A horizontal bracket that hangs a welding head's tube from a driven lift. 120 are needed a year.

- Datum: the ball screw's vertical axis; y points back toward the guides.
- The ball nut has a 40 mm body that passes up through the bracket. Its flange, 12 mm thick, sits below, with four M6 × 25 screws on a 51 mm circle.
- Back: a vertical slide plate, its front face at y = 26.5.
- Front: a 100 mm square tube hangs from the underside, centred at y = −336.
- Below: two side cheeks, 6 mm thick and at least 80 mm deep, lie against the tube's sides and run back to the slide plate.
- Worst load: the head jams, and the screw pushes with 10 kN against the tube.
- Room: 160 mm wide at the back, between the guide's walls.

A jammed head is the case to size for: 10 kN over the 336 mm from screw to tube is 3.4 kN m, right where the nut's hole weakens the plate. Plate and cheeks act as one section. With 25 mm plate less the 40 mm hole, and two cheeks 80 mm deep, the modulus is about 31,600 mm³ and the stress about 106 MPa. S235 carries that.

The 25 mm also suits the nut: the M6 × 25 screws pass its 12 mm flange and hold over 13 mm.

The plate is 116 mm wide, which covers tube and cheeks (112 mm) with a 2 mm lip on each side. It is 412.5 mm long, from the tube's front face to the slide plate.

It is laser-cut with broken edges. The nut's holes and the face under its flange are finished after welding, square to the screw's axis, so that the screw stays true to the guides.

The lip is too narrow for a sound fillet, which needs a leg of about 4.2 mm for a 3 mm throat. So the cheeks are welded to the plate's underside from inside, between tube and slide plate. In a jam each of these seams passes about 24 kN over the 286 mm from tube to screw, which is 28 MPa in a 3 mm throat.

The model, in FreeCAD:

```python
"""Nut plate."""

import math
import FreeCAD as App
import Part
from FreeCAD import Vector

Z = Vector(0, 0, 1)
SEAT_CUT = 0.5  # depth of the guides' seats, which are ground after welding
EDGE_BREAK = 0.5  # chamfer on the cut edges that hands meet, on plates too large to tumble
WAY25 = (23, 22, 48, 84, 40, 5.5, 35)
GUIDE_T = 10
GUIDE_Y = 780
GUIDE_WALL = GUIDE_Y - GUIDE_T + SEAT_CUT
SCREW_Y = 686
NUT_D = 40
NUT_PCD = 51
SLIDE_Y = 350
SLIDE_TUBE = 100
NUT_PLATE_T = 25
SLIDE_PLATE_T = 18
SLIDE_FACE = GUIDE_WALL - WAY25[4]


def block(x, y, z):
    """A box over three spans; a single number is a span about zero."""
    spans = [s if isinstance(s, tuple) else (-s / 2, s / 2) for s in (x, y, z)]
    return Part.makeBox(*(b - a for a, b in spans), Vector(*(a for a, b in spans)))


def holes(part, d, starts, along, depth):
    return part.cut([Part.makeCylinder(d / 2, depth, Vector(*p), along) for p in starts])


def break_edges(part):
    """Chamfers a plate's straight-sided outline on both faces."""
    rims = [
        e for e in part.Edges
        if isinstance(e.Curve, Part.Line) and abs(e.Vertexes[0].Z - e.Vertexes[-1].Z) < 1e-6
    ]
    return part.makeChamfer(EDGE_BREAK, rims)


def polar(r, angle):
    return r * math.cos(math.radians(angle)), r * math.sin(math.radians(angle))


def bolt_circle(d, count=4):
    return [polar(d / 2, 360 * (k + 0.5) / count) for k in range(count)]


part = block(SLIDE_TUBE + 16, (SLIDE_Y - SLIDE_TUBE / 2 - SCREW_Y, SLIDE_FACE - SLIDE_PLATE_T - SCREW_Y), (0, NUT_PLATE_T))
part = holes(part, NUT_D, [(0, 0, 0)], Z, NUT_PLATE_T)
part = holes(part, 6, [(u, v, 0) for u, v in bolt_circle(NUT_PCD)], Z, NUT_PLATE_T)
part = break_edges(part)

result = part
Part.show(result)
```
